Two parallel rods guide the pusher of a syringe pump, and they also set the distance between its end blocks. Please design the rod; we need 2,000 a year.

Each end enters a blind seat, 8.00 mm bore and 10 mm deep, and is locked by an M3 set screw 5 mm from the block's face. The faces must stand 160 mm apart. The pusher slides on bronze bushes of 8.00 mm bore, 4 mm long, two to a rod and 21.4 mm apart. Pressing them in closes the bore by about a third of the running play. The plunger's push tilts the pusher, and each rod takes 2.1 N m of that anywhere along its length. The rods lie open on the deck, lightly greased, and meet spills and 70% ethanol.

An open rod among spills should not depend on a coating, least of all where bushes rub, so I choose 303 stainless. It is cut and chamfered on the lathe, then ground for a straight, smooth running surface.

The diameter is 7.92 mm. That gives 0.08 mm of play in a free bush and about 0.05 mm once the bush is pressed in. In the seats the set screws take up the slack.

The rod bottoms at both ends, so its length alone spaces the blocks: 160 + 2 × 10 = 180 mm. The 0.5 mm chamfers help it into bushes and seats.

If all 2.1 N m falls on one section, the stress is 2,100 / 48.8 = 43 MPa, which is low for this steel. Stiffness matters more here, so I fill the bore instead of stepping the rod down.

CAD program (build123d, mm):

```python
"""Guide rod."""

from build123d import *

CASE_L = 226
CHAMFER = 0.5
ROD_BORE = 8
BUSH_PLAY = 0.08
ROD_D = ROD_BORE - BUSH_PLAY
DRIVE_T = 28
VEE_T = 38
DRIVE_Y, VEE_Y = DRIVE_T - CASE_L / 2, CASE_L / 2 - VEE_T  # the blocks' inner faces
ROD_SEAT = 10
ROD_L = VEE_Y - DRIVE_Y + 2 * ROD_SEAT  # the rods bottom in their seats, and so space the blocks
UP = (Align.CENTER, Align.CENTER, Align.MIN)

with BuildPart() as rod:
    Cylinder(ROD_D / 2, ROD_L, align=UP)
    chamfer(rod.edges().filter_by(GeomType.CIRCLE), CHAMFER)

result = rod.part
```
